A recliner's arm is held by pressing its steel rail, 20 mm in diameter, upward against the roof of a slider, and this piece does the pressing, with 2.3 kN, while friction drags it along the rail with about 0.5 kN. It works in a window that runs across the slider, 19 mm long along the rail and reaching from 5.5 to 53.5 mm below the rail's axis, with a half-round floor; each end wall has an upright guide rib, 3 mm wide and 1.5 mm proud, that stops 20 mm below the axis. From beneath, two wedges lift it with 40° slopes that rise outward, from 38.7 mm below the axis at 3.5 mm from the middle to 32.8 mm at 10.5 mm, and an M6 bolt crosses 44 mm below; 200,000 are needed a year, for outdoor use.

The underside copies the wedges: two 40° faces that meet a narrow flat, 2.3 mm clear of the bolt. The top is a saddle of 10 mm radius, 13 mm wide and 18.6 mm long, so the rail sees 2,300 / (13.2 × 18.6) = 9 MPa on average. The mould's 0.6° draft opens the saddle by 0.1 mm at each end, though, so the middle takes most of the load: if the 3 mm web bore it all, that would be 2,300 / (13.2 × 3) = 58 MPa, about half of what the nylon stands when damp.

At 18.6 mm the shoe has 0.2 mm at each end of the window, and the end walls take the drag. Grooves 3.4 mm wide run on the guide ribs. The shoe has to enter sideways below those ribs and then rise onto them, so its lower ends are rounded to drop into the window's half-round floor.

It is moulded in glass-filled nylon, in a plain two-part mould that parts across its middle. Pockets from both ends leave a 3 mm web between walls of about the same thickness, which carries the load straight up and avoids sink marks.

CAD program (CadQuery, mm):

```python
"""Lock shoe. Rides on the wedges' slopes and presses the rail against the slider's roof. The lock bolt passes under it, along y.
The origin is on the bolt's axis, 44 mm below the rail's; x runs along the rail, z up."""

from math import radians, tan
import cadquery as cq

PLAY = 0.2
RAIL_D = 20
SLIDER_WALL = 3
LOCK_AT = (-55, -44)
WINDOW_W = 19
GUIDE_W = 3
GUIDE_H = 1.5
GUIDE_LOW = -20
WEDGE_ANGLE = 40
WEDGE_NOSE = 2.5
WEDGE_TIP = 4.5
SHOE_W, SHOE_TIP, SHOE_TOP = 21, 7, -7.5
DRAFT, LEAST_DRAFT = 1, 0.6


def mirrored(half):
    """A symmetric outline from the points of one half."""
    return [*half, *[(-u, v) for u, v in half[::-1]]]


def trough(plane, width, top):
    """An outline that is round about the plane's origin and rises to top."""
    return (
        plane.moveTo(-width / 2, top)
        .lineTo(-width / 2, 0)
        .threePointArc((0, -width / 2), (width / 2, 0))
        .lineTo(width / 2, top)
        .close()
    )


def slope(y):
    """The height of a wedge's slope above the lock bolt, y from the rail's middle."""
    return WEDGE_TIP + (y - WEDGE_NOSE) * tan(radians(WEDGE_ANGLE))


length, rail, low = WINDOW_W - 2 * PLAY, -LOCK_AT[1], slope(SHOE_TIP / 2)
side = [(SHOE_TIP / 2, low), (SHOE_W / 2, slope(SHOE_W / 2)), (SHOE_W / 2, rail + SHOE_TOP)]
pocket = [(2.5, low + SLIDER_WALL), (SHOE_W / 2 - SLIDER_WALL, slope(SHOE_W / 2) + 1.5), (SHOE_W / 2 - SLIDER_WALL, rail + SHOE_TOP - 2.5), (2.5, rail - RAIL_D / 2 - SLIDER_WALL)]
depth = (length - SLIDER_WALL) / 2

shoe = cq.Workplane("YZ").polyline(mirrored(side)).close().extrude(length / 2, both=True, taper=LEAST_DRAFT)
# the rail's seat widens towards both ends
shoe = shoe.cut(
    cq.Workplane("YZ", origin=(0, 0, rail)).circle(RAIL_D / 2).extrude(length / 2, both=True, taper=-LEAST_DRAFT)
)
# rounded, so that it goes into the window below its guides
shoe = shoe.intersect(
    trough(cq.Workplane("XZ", origin=(0, 0, low + length / 2 - 1)), length, rail).extrude(SHOE_W, both=True)
)
for way in (-1, 1):
    mouth = cq.Workplane("YZ", origin=(way * length / 2, 0, 0)).polyline(mirrored(pocket)).close()
    floor = (
        cq.Workplane("YZ", origin=(way * SLIDER_WALL / 2, 0, 0))
        .polyline(mirrored(pocket))
        .close()
        .offset2D(-depth * tan(radians(DRAFT)), "intersection")
    )
    shoe = shoe.cut(cq.Workplane(obj=cq.Solid.makeLoft([mouth.val(), floor.val()], True)))
    shoe = shoe.cut(
        cq.Workplane("XY")
        .box(2 * GUIDE_H, GUIDE_W + 2 * PLAY, -GUIDE_LOW, centered=(True, True, False))
        .translate((way * length / 2, 0, rail + GUIDE_LOW))
    )

result = shoe
```
